Seal between an air duct and the removable rear cover of a disinfection robot. Air must enter the duct only through the cover's holes, not from inside the robot. Positions are from the centre of the hole field.
- Duct: flat aluminium wall, 184 mm wide, flat from 65 mm below the centre to 55 mm above it, with a window 154 × 72 mm, corners 4 mm.
- Cover: plastic, in two halves that meet at the middle. Its holes fill 150 × 68 mm.
- The gap is 9.2 mm at the middle. Each half leans toward the duct by 1.5° going outward.
- The halves are drawn off sideways for service and put back many times.
- Warm, damp air with peroxide vapour; only slight suction.
- 120 needed yearly.

The gap isn't even, so the seal has to be soft and thick. A ring that reaches 87 mm from the middle meets a gap of 9.2 − 87 × tan 1.5° = 6.9 mm at its ends. Foam 12 mm thick, with a film of 0.1 mm on it, is squeezed by 24% in the middle and 41% at the window's ends, where the gap is 7.2 mm, so it touches everywhere without pushing the cover out much. A thin gasket would seal the ends and miss the middle.

I choose closed-cell silicone foam, which stands peroxide and lets no air through its body. The ring is cut flat from sheet by laser and needs no mould; its bevels are then sliced with a knife along a sloped guide.

The opening repeats the duct's window, 154 × 72 mm. A 10 mm land all round makes the outside 174 × 92 mm, which stays on the flat of the duct's wall. The ring is taped to the duct. The cover's lean helps only a little when a half is drawn off: the gap opens, but never past the 9.2 mm at the half's inner edge, so the foam rubs until that edge has passed. On the way back the same edge would run into a square end of the ring, 12 − 9.2 = 2.8 mm too high, and could tear the foam or peel it off the duct.

So a ring with square ends wouldn't stand being refitted many times. Both ends are bevelled over the outer 8 mm of their land, from 12 mm down to 7 mm. With the film on, the half's edge clears the end by 9.2 − 7.1 = 2.1 mm and rides up the slope. The 2 mm left flat keep the full height beside the window if the knife strays, and even the outer edge still touches the cover: it is 7.1 mm high in a gap of 6.9 mm. The face and the bevels carry a 0.1 mm PTFE film with silicone adhesive, for the cover to slide on. It is laid on last and trimmed with a knife; the model leaves it out.

The part in FreeCAD (millimetres):

```python
"""Duct gasket."""

import FreeCAD as App
import Part
from FreeCAD import Vector


def rounded_box(x0, x1, y0, y1, t, r):
    """A plate of thickness t on z = 0, its upright edges rounded."""
    box = Part.makeBox(x1 - x0, y1 - y0, t, Vector(x0, y0, 0))
    return box.makeFillet(r, [e for e in box.Edges if e.BoundBox.ZLength > t / 2])


FILTER_SIZE = 170
FILTER_OPEN = FILTER_SIZE - 16
DUCT_WINDOW = 72
DUCT_GASKET_T = 12
DUCT_LAND = 10
DUCT_GASKET_END, DUCT_BEVEL = 7, 8  # the ring's height at its two ends, and the length of the bevels there


def duct_window(t):
    return rounded_box(-FILTER_OPEN / 2, FILTER_OPEN / 2, -DUCT_WINDOW / 2, DUCT_WINDOW / 2, t, 4)


x, y = FILTER_OPEN / 2 + DUCT_LAND, DUCT_WINDOW / 2 + DUCT_LAND

ring = rounded_box(-x, x, -y, y, DUCT_GASKET_T, 6).cut(duct_window(DUCT_GASKET_T))

# The cover's halves ride up the bevels. The PTFE film on the face and the bevels is left out
gasket = ring
drop = DUCT_GASKET_T - DUCT_GASKET_END
for s in (1, -1):
    # The wedge above the bevel, carried on past the ring on every side
    wedge = Part.Face(Part.makePolygon([
        Vector(s * (x - 2 * DUCT_BEVEL), -y - 1, DUCT_GASKET_T + drop),
        Vector(s * (x + DUCT_BEVEL), -y - 1, DUCT_GASKET_END - drop),
        Vector(s * (x + DUCT_BEVEL), -y - 1, DUCT_GASKET_T + drop),
        Vector(s * (x - 2 * DUCT_BEVEL), -y - 1, DUCT_GASKET_T + drop),
    ])).extrude(Vector(0, 2 * y + 2, 0))
    gasket = gasket.cut(wedge)

result = gasket.removeSplitter()
Part.show(result)
```
